A brass busbar contact loses force as it warms. This part backs up its two arms, pressing each with about 6 N once a 2 mm bar has spread them 0.5 mm apiece.

Datum: lead axis at the contact's tail; y towards the bar, x towards the contact's web, z across the bar; mm.
- Contact: a channel 5.4 high, open at x -2.0, web's outer face at x 2.9, outer corners R1.5. A 1.0 hole in each flange at x -0.7, y 4.5. Arms 3.4 wide, centred on x -0.3; their outer faces fall from z ±2.7 at y 7.5 to ±1.4 at y 19.3. Throat y 20.5.
- Carrier pocket: 6.66 high, x -2.15 to 3.98, corners R2.58 on the web's side, ending at y 11.8. A shoulder stands at y 10.5.
- Beyond it, a channel 6.8 high.

It goes on by hand from the web's side. 120,000 a year.

Stainless 301 strip, 0.5 mm thick, keeps its force at temperatures where brass relaxes, and a progressive die suits a folded part at 120,000 a year.

The body is a C that slips over the contact with 0.05 mm of play a side. Hard strip wants a generous bend, so the inside radius is 2 mm, four thicknesses. This also follows the pocket's corners. A dimple 0.2 mm high in each flange clicks into the contact's hole and holds the spring in place.

Two fingers, 9.1 mm long, lean in at 9.3 degrees and touch the arms at y 19.3, just before the throat. They taper from 2.8 to 1.4 mm, which spreads the bending along them, and the slanted edges lead them onto the arms from the side. At the root, 6 × 9.1 / (2.8 × 0.5² / 6) gives about 470 MPa. The die bends them a little further than they sit, so that they press from the start.

The part in CadQuery (millimetres):

```python
"""Backing spring. The origin lies on the lead axis, 10 mm before the contact's tail: y here is the brief's y + 10."""

from math import cos, radians, sin, tan
import cadquery as cq

JAW_R = 0.7
JAW_W = 3.4
JAW_H = 5.4
LEAD_D = 4.2
TAIL_Y = 10  # the contact's tail
WEB_END_Y = 20.2
TIP_R = 0.5
LOCK_X = -0.7
LOCK_Y = 14.5
BEND_X = LEAD_D / 2 - JAW_R  # the lead lies on the web; the flanges reach from here to EDGE_X
EDGE_X = BEND_X - JAW_W
ARM_X = BEND_X - JAW_W / 2
SPRING_T, SPRING_R, SPRING_PLAY = 0.5, 2, 0.05
FINGER_Y, FINGER_END_Y, FINGER_W, FINGER_TIP_W = 21.2, 29.3, 2.8, 1.4
FINGER_ANGLE = 9.3
DIMPLE_D, DIMPLE_H = 0.6, 0.2
SPRING_H = JAW_H + 2 * (SPRING_PLAY + SPRING_T)


def d_shape(left, height, radius):
    """A bar from x = left, rounded about BEND_X on the side of the jaw's web."""
    width = BEND_X + radius - left
    return (
        cq.Workplane("XZ", origin=(left + width / 2, WEB_END_Y, 0))
        .rect(width, height)
        .extrude(WEB_END_Y - TAIL_Y)
        .edges("|Y and >X")
        .fillet(radius)
    )


def channel(height, thickness, radius):
    """A strip bent to a C that is open toward -x."""
    return d_shape(EDGE_X, height, radius + thickness).cut(d_shape(EDGE_X, height - 2 * thickness, radius))


FINGER_Z = (SPRING_H - SPRING_T) / 2
slope = radians(FINGER_ANGLE)
end_z = FINGER_Z - (FINGER_END_Y - FINGER_Y) * tan(slope)
tip = FINGER_END_Y + SPRING_T / 2 * sin(slope)

# centre of the finger's bend
bend_y = FINGER_Y - (SPRING_R + SPRING_T / 2) * tan(slope / 2)
bend_z = FINGER_Z - SPRING_T / 2 - SPRING_R
outer_r = SPRING_R + SPRING_T

# two fingers that press on the arms just before the throat; their slanted edges lead them onto the arms
finger = (
    cq.Workplane("YZ")
    .moveTo(WEB_END_Y, FINGER_Z + SPRING_T / 2)
    .lineTo(bend_y, FINGER_Z + SPRING_T / 2)
    .tangentArcPoint((bend_y + outer_r * sin(slope), bend_z + outer_r * cos(slope)), relative=False)
    .lineTo(tip, end_z + SPRING_T / 2 * cos(slope))
    .lineTo(FINGER_END_Y - SPRING_T / 2 * sin(slope), end_z - SPRING_T / 2 * cos(slope))
    .lineTo(bend_y + SPRING_R * sin(slope), bend_z + SPRING_R * cos(slope))
    .tangentArcPoint((bend_y, FINGER_Z - SPRING_T / 2), relative=False)
    .lineTo(WEB_END_Y, FINGER_Z - SPRING_T / 2)
    .close()
    .extrude(JAW_W, both=True)
)
plan = (
    cq.Workplane("XY")
    .polyline([
        (ARM_X - FINGER_W / 2, WEB_END_Y),
        (ARM_X + FINGER_W / 2, WEB_END_Y),
        (ARM_X + FINGER_TIP_W / 2, tip),
        (ARM_X - FINGER_TIP_W / 2, tip),
    ])
    .close()
    .extrude(SPRING_H, both=True)
    .edges("|Z and >Y")
    .fillet(TIP_R)
)
finger = finger.intersect(plan)
spring = channel(SPRING_H, SPRING_T, SPRING_R).union(finger).union(finger.mirror("XY"))


def dimple(z, side):
    """A cone that narrows from the height z toward the middle of the spring."""
    return cq.Workplane(obj=cq.Solid.makeCone(
        DIMPLE_D / 2 + DIMPLE_H, DIMPLE_D / 2, DIMPLE_H,
        cq.Vector(LOCK_X, LOCK_Y, side * z), cq.Vector(0, 0, -side),
    ))


# a dimple in each flange
for side in (-1, 1):
    spring = spring.union(dimple(SPRING_H / 2 - SPRING_T, side)).cut(dimple(SPRING_H / 2, side))

result = spring
```
